Technicians open this cover to reach battery and fuses in a delivery robot's base, and it also carries the charging contacts. From the floor and the robot's middle (mm), it closes the space between side panels at x ±190.5, from z = 33 to a lid at 222, and is held on brackets whose faces lie at y = 244, with M4 threads at (±70, 50) and (±100, 204); two contact bars, 90 × 15, with M4 threads 60 apart and a wired terminal in their middle, sit at z = 71 and 121, a 16 mm receiver between them at 96, and a 22 mm switch barrel with its knob at (-150, 170) and a 30 mm pull knob at (150, 170) come through. Castor wheels at x ±132 swing back to y = 247 at z = 52, the electronics inside need air, soup and cleaners reach the outside, the bars must stay insulated, and 2,000 a year are wanted.

Insulation, screw wells and many openings in one piece point to injection-moulded ABS, and 2,000 a year carry the mould. The wall is 3 mm, with its outer face at y = 250 and drafted returns 28 mm deep beside the panels.

- The inner face at 247 would touch the castor wheels. A bulge behind each, 70 × 50 mm and open below, stands out 5 mm and gives that much clearance.
- A pad just as deep, 112 × 76 mm, carries the bars. Slots of 22 × 10 mm let their terminals bear on the metal instead of the plastic.
- Four wells sink the screw heads below the face. Their 3 mm floors rest on the brackets.
- Thirteen upright slots, 40 × 4 mm, open about 2,000 mm² for air.
- The knobs get holes of 24 and 32 mm, so the cover comes off over them.
- One rib, 220 mm long, stiffens the flat wall between pad and slots.

The part in FreeCAD (millimetres):

```python
"""Rear cover. The service cover: four screws open it on battery, fuses, contactor and control board."""

import math

import FreeCAD as App
import Part
from FreeCAD import Vector

WALL = 3  # moulded covers
DRAFT = 1  # degrees
LEAN = math.tan(math.radians(DRAFT))
SEAM = 0.5
CLEAR = {3: 3.4, 4: 4.5, 5: 5.5, 6: 6.6, 8: 9}  # clearance holes
RIB, RIB_DRAFT = 1.8, 0.6
GROUND, BASE_TOP = 33, 225
LID_Z = BASE_TOP - WALL
COVER_TOP = LID_Z - 0.3
END_X = 190  # half width of the cover
SONAR_D = 16
REAR_Y, REAR_RIM, REAR_EDGE = 250, 222, 10  # rear cover
PAD_W, PAD_H, PAD_Z, PAD_RISE = 112, 76, 96, 5
BULGE_W, BULGE_H = 70, 50  # a bulge as deep as the pad clears each rear castor, which swings back as it rises
BAR_PITCH = 50
BAR_SCREWS = 60
LUG_SLOT = (22, 10)
VENT_Z, VENT_L, VENT_W, VENT_PITCH, VENTS = 172, 40, 4, 10, 13
MAIN_SWITCH = (-150, 170)
KNOB_HOLE = 24
RELEASE_AT = (-MAIN_SWITCH[0], MAIN_SWITCH[1])
RELEASE_KNOB_D = 30
REAR_RIB = 220
LID_WELL_D = 9
CHASSIS_Z = 38
CASTOR_X = 132
PLATE_Z = 211
PLATE_T = 5
PLATE_TOP = PLATE_Z + PLATE_T
BRACKET_T = 2
BRACKET_HOLE = 14
REAR_FIX_Y, REAR_FIX_HIGH, REAR_FIX_LOW = 244, 100, 70
FIX_LOW_Z = CHASSIS_Z - BRACKET_T
FIX_HIGH_Z = PLATE_TOP + BRACKET_T
WELL_WALL = 2.2
BACK = App.Rotation(Vector(1, 0, 0), -90)


def grid(size, centre=(0, 0)):
    """The four corners of a hole pattern."""
    return [(centre[0] + i * size[0] / 2, centre[1] + j * size[1] / 2) for i in (-1, 1) for j in (-1, 1)]


def placed(shape, x, y, z):
    """The shape moved to this point, with its z axis to the rear."""
    return shape.transformed(App.Placement(Vector(x, y, z), BACK).toMatrix())


# The ends of the screw wells, which rest on the cover brackets
BOSS_ENDS = [(s * x, REAR_FIX_Y, z) for x, z in ((REAR_FIX_LOW, FIX_LOW_Z + BRACKET_HOLE), (REAR_FIX_HIGH, FIX_HIGH_Z - BRACKET_HOLE)) for s in (-1, 1)]


def rib(length, height, t=RIB):
    """A drafted rib along x; its crest lies on z = 0 and its root toward +z."""
    grow = height * math.tan(math.radians(RIB_DRAFT))
    sections = []
    for x, y, z in ((length / 2, (t - grow) / 2, 0), (length / 2 + grow, (t + grow) / 2, height)):
        sections.append(Part.makePolygon([Vector(-x, -y, z), Vector(x, -y, z), Vector(x, y, z), Vector(-x, y, z), Vector(-x, -y, z)]))
    return Part.makeLoft(sections, True, True)


def well(depth, floor, d, wall=WELL_WALL, hole=CLEAR[4]):
    """A screw well that stands on z = 0: its outside, and the hollow with the screw's hole."""
    outside = Part.makeCone(d / 2 + wall, d / 2 + wall + (depth - 1) * LEAN, depth - 1)
    hollow = Part.makeCone(d / 2, d / 2 + depth * LEAN, depth, Vector(0, 0, floor))
    return outside, hollow.fuse(Part.makeCylinder(hole / 2, floor))


def end_plan(inset, past):
    """Plan of the cover: a flat face and two drafted returns."""
    rim, y = REAR_RIM - past, REAR_Y - inset
    x = END_X - inset - (REAR_Y - REAR_RIM) * LEAN
    rim_x = x + (y - rim) * LEAN
    z = GROUND - past
    return Part.Face(Part.makePolygon([Vector(-x, y, z), Vector(x, y, z), Vector(rim_x, rim, z), Vector(-rim_x, rim, z), Vector(-x, y, z)]))


def outline(x, y, width, low, high, r, round_foot):
    """An upright rectangle at y with rounded upper corners; the lower ones are round or sharp."""
    left, right = x - width / 2, x + width / 2
    k = r * (1 - math.sqrt(0.5))
    foot = low + r if round_foot else low

    def line(a, b):
        return Part.LineSegment(Vector(a[0], y, a[1]), Vector(b[0], y, b[1])).toShape()

    def arc(a, b, c):
        return Part.Arc(Vector(a[0], y, a[1]), Vector(b[0], y, b[1]), Vector(c[0], y, c[1])).toShape()

    edges = [
        line((left, foot), (left, high - r)),
        arc((left, high - r), (left + k, high - k), (left + r, high)),
        line((left + r, high), (right - r, high)),
        arc((right - r, high), (right - k, high - k), (right, high - r)),
        line((right, high - r), (right, foot)),
    ]
    if round_foot:
        edges += [
            arc((right, low + r), (right - k, low + k), (right - r, low)),
            line((right - r, low), (left + r, low)),
            arc((left + r, low), (left + k, low + k), (left, low + r)),
        ]
    else:
        edges.append(line((right, low), (left, low)))
    return Part.Wire(edges)


def raised(x, y, width, low, high, r, round_foot, taper=10):
    """A tapered pad that rises from y to the rear."""
    s = PAD_RISE * math.tan(math.radians(taper))
    root = outline(x, y, width, low, high, r, round_foot)
    top = outline(x, y + PAD_RISE, width - 2 * s, low + s, high - s, r - s, round_foot)
    return Part.makeLoft([root, top], True, True)


def rear_body(inset, past=0):
    y, r = REAR_Y - inset, REAR_EDGE - inset
    body = end_plan(inset, past).extrude(Vector(0, 0, COVER_TOP - GROUND + 2 * past))
    corners = [e for e in body.Edges if e.BoundBox.ZLength > 1 and abs(e.CenterOfMass.y - y) < SEAM]
    body = body.makeFillet(r, corners)
    # insulating pad under the charging bars
    pads = [raised(0, y, PAD_W - 2 * inset, PAD_Z - PAD_H / 2 + inset, PAD_Z + PAD_H / 2 - inset, r, True)]
    for s in (1, -1):  # and the castors' bulges, open below
        pads.append(raised(s * CASTOR_X, y, BULGE_W - 2 * inset, GROUND - past, GROUND + BULGE_H - inset, r, False))
    return body.multiFuse(pads).removeSplitter()


def drill(x, z, r):
    """A round cutter through the rear face."""
    return Part.makeCylinder(r, 2 * (PAD_RISE + 1), Vector(x, REAR_Y - PAD_RISE - 1, z), Vector(0, 1, 0))


def slot(x, z, length, width):
    """A slot cutter through the rear face, long in x."""
    y = REAR_Y - PAD_RISE - 1
    h, r = (length - width) / 2, width / 2
    a, b = Vector(x - h, y, z + r), Vector(x + h, y, z + r)
    c, d = Vector(x + h, y, z - r), Vector(x - h, y, z - r)
    wire = Part.Wire([
        Part.LineSegment(a, b).toShape(),
        Part.Arc(b, Vector(x + h + r, y, z), c).toShape(),
        Part.LineSegment(c, d).toShape(),
        Part.Arc(d, Vector(x - h - r, y, z), a).toShape(),
    ])
    return Part.Face(wire).extrude(Vector(0, 2 * (PAD_RISE + 1), 0))


outside, hollow = well(REAR_Y - REAR_FIX_Y, WALL, LID_WELL_D)
cover = rear_body(0).cut(rear_body(WALL, WALL))
inner = [placed(outside, *place) for place in BOSS_ENDS]
inner.append(placed(rib(REAR_RIB, 8), 0, REAR_Y - 10, PAD_Z + PAD_H / 2 + 8))
cover = cover.multiFuse(inner).removeSplitter()

holes = [placed(hollow, *place) for place in BOSS_ENDS]
for i in range(VENTS):
    x = (i - (VENTS - 1) / 2) * VENT_PITCH
    vent = slot(x, VENT_Z, VENT_L, VENT_W)
    vent.rotate(Vector(x, REAR_Y, VENT_Z), Vector(0, 1, 0), 90)
    holes.append(vent)
holes += [drill(x, z, CLEAR[4] / 2) for x, z in grid((BAR_SCREWS, BAR_PITCH), (0, PAD_Z))]
holes += [slot(0, PAD_Z + s * BAR_PITCH / 2, *LUG_SLOT) for s in (-1, 1)]
holes.append(drill(0, PAD_Z, SONAR_D / 2 + 0.1))  # for the dock receiver
holes.append(drill(*MAIN_SWITCH, KNOB_HOLE / 2))
holes.append(drill(*RELEASE_AT, RELEASE_KNOB_D / 2 + 1))
cover = cover.cut(holes).removeSplitter()

result = cover
Part.show(result)
```
